This toothed part stays fixed at a prosthetic finger's knuckle while a steel worm, carried in the finger, climbs round it through 90° and so bends the finger. From the pivot, with x toward the straight fingertip and z to the back of the hand, the mates are a turning 3 mm spindle at the origin, a single-start worm at z = 11 with 1.89 mm lead, 6.9 mm pitch diameter and 8.1 mm outside, finger lugs 6.6 mm apart, and a phosphor bronze foot, laser-welded on once the teeth are cut, with flats at x = −5.5 and z = −3.9 and a 2 mm dowel at x = 3.3 standing 3.5 mm proud. It also anchors two strands of 0.5 mm cord that wrap the pivot at 4.35 mm radius, must give a 25:1 ratio and hold 1.9 N m in light grease, and is needed 800 times a year.

A 25:1 ratio with a single-start worm means 25 teeth; module 0.6 gives a pitch radius of 7.53 mm. The holding load is then 1.91 N m / 7.53 mm = 254 N at the teeth. Phosphor bronze slides well on a steel worm and also serves as the bearing on the spindle, in a 3.05 mm bore.

The wheel is 4.5 mm wide and its teeth are throated: they stand further out toward the side faces and wrap the worm, so it bears along lines instead of at a point.

A lobe of 4.1 mm radius on each side guides the cord. The lobes make the part 6.5 mm wide between the 6.6 mm lugs. Bevelled tooth ends keep clear of the cord, and a countersunk 1.5 mm cross hole anchors it.

The blank is turned and hobbed as a full wheel, with nothing outside it to stop the hob. Only then are the two flats milled for the foot and the dowel hole drilled. The dowel only places the foot; the weld keeps it on.

The part in CadQuery (millimetres):

```python
"""Worm wheel. Throated, so that the worm bears along lines across two teeth: about 450 MPa at the drive's peak of 0.97 N m, 640 at the 1.9 N m that it must hold."""

import math
import cadquery as cq

MOTOR_Z = 11
MODULE, TEETH, PRESSURE, HELIX = 0.6, 25, 20, 4.95
WHEEL_R = MODULE * TEETH / 2 / math.cos(math.radians(HELIX))
WHEEL_W, LOBE_R, LOBE_W = 4.5, 4.1, 6.5
BEVEL_R, BEVEL = 5.2, 0.5  # from this radius out, the faces fall away from the tendon
WHEEL_D, THROAT = 16.9, 0.6  # THROAT: the teeth wrap the worm, and stand so much further out at the wheel's faces
WHEEL_BACK, WHEEL_FOOT = -5.5, -3.9
WHEEL_BORE = 3.05
TIGHT = 0.01  # a hole for a pressed m6 pin is reamed so much under size
TENDON_HOLE = 1.5
TENDON_MOUTH = 2.2
TENDON_SINK = 3.2
TENDON_ANCHOR = (-2.8, 4)
DOWEL_X = 3.3
DOWEL_D = 2
DOWEL_DRILL = 5


def tan(degrees):
    return math.tan(math.radians(degrees))


def turned(profile, origin=(0, 0, 0)):
    """A piece turned about the Y direction through origin, from its (radius, y) outline."""
    return cq.Workplane("XY", origin=origin).polyline(profile).close().revolve(360, (0, 0), (0, 1))


def wheel_outline(plane, shift):
    """Involute teeth, the first on the plane's +y, with their profile shifted out by so many millimetres."""
    pressure = math.atan(tan(PRESSURE) / math.cos(math.radians(HELIX)))
    base, root, tip = WHEEL_R * math.cos(pressure), WHEEL_R - 1.25 * MODULE + shift, WHEEL_R + MODULE + shift
    involute = lambda a: math.tan(a) - a
    half = lambda r: math.pi / 2 / TEETH + shift * math.tan(pressure) / WHEEL_R + involute(pressure) - involute(math.acos(min(base / r, 1)))
    at = lambda r, a: (-r * math.sin(a), r * math.cos(a))
    start, mid, step = base + shift, WHEEL_R + shift, 2 * math.pi / TEETH
    teeth = plane.moveTo(*at(root, -half(root)))
    for a in (k * step for k in range(TEETH)):
        teeth = (
            teeth.lineTo(*at(start, a - half(start)))
            .threePointArc(at(mid, a - half(mid)), at(tip, a - half(tip)))
            .threePointArc(at(tip, a), at(tip, a + half(tip)))
            .threePointArc(at(mid, a + half(mid)), at(start, a + half(start)))
            .lineTo(*at(root, a + half(root)))
            .threePointArc(at(root, a + step / 2), at(root, a + step - half(root)))
        )
    return teeth.close().val()


# The sector lies wholly inside its blank, so that a hob can cut it, and the foot reaches out to hold it
twist = math.degrees(WHEEL_W / 2 * tan(HELIX) / WHEEL_R)
sections = [
    wheel_outline(
        cq.Workplane("XZ", origin=(0, side * WHEEL_W / 2, 0)).transformed(rotate=(0, 0, -side * twist)),
        THROAT if side else 0,
    )
    for side in (-1, 0, 1)
]
blank = [(0, -WHEEL_W / 2 - BEVEL * BEVEL_R / (WHEEL_D / 2 - BEVEL_R)), (WHEEL_D / 2, BEVEL - WHEEL_W / 2)]  # the cone that bevels the ends of the teeth
lobe = cq.Workplane("XZ").circle(LOBE_R).extrude(LOBE_W / 2, both=True)
sector = (
    cq.Workplane("XY")
    .box(MOTOR_Z - WHEEL_BACK, 2 * LOBE_W, MOTOR_Z - WHEEL_FOOT, centered=(False, True, False))
    .translate((WHEEL_BACK, 0, WHEEL_FOOT))
)
wheel = (
    cq.Workplane(obj=cq.Solid.makeLoft(sections))
    .intersect(turned([*blank, *[(r, -y) for r, y in blank[::-1]]]))
    .union(lobe)
    .intersect(sector)
)

bore = cq.Workplane("XZ").circle(WHEEL_BORE / 2).extrude(LOBE_W, both=True)
lead_in = (WHEEL_BORE + 0.6) / 2
bore_sink = turned([(0, LOBE_W / 2 - lead_in), (lead_in, LOBE_W / 2), (0, LOBE_W / 2)])
wheel = wheel.cut(bore).cut(bore_sink)

tendon_hole = cq.Workplane("XZ").center(*TENDON_ANCHOR).circle(TENDON_HOLE / 2).extrude(LOBE_W, both=True)
mouth = (WHEEL_W + TENDON_SINK - TENDON_MOUTH) / 2
tendon_sink = turned(
    [(0, mouth - TENDON_SINK / 2), (TENDON_SINK / 2, mouth), (TENDON_SINK / 2, mouth + 1), (0, mouth + 1)],
    origin=(TENDON_ANCHOR[0], 0, TENDON_ANCHOR[1]),
)
wheel = wheel.cut(tendon_hole).cut(tendon_sink).cut(tendon_sink.mirror("XZ"))

dowel_hole = cq.Workplane("XY", origin=(DOWEL_X, 0, WHEEL_FOOT)).circle((DOWEL_D - TIGHT) / 2).extrude(DOWEL_DRILL)
result = wheel.cut(dowel_hole)
```
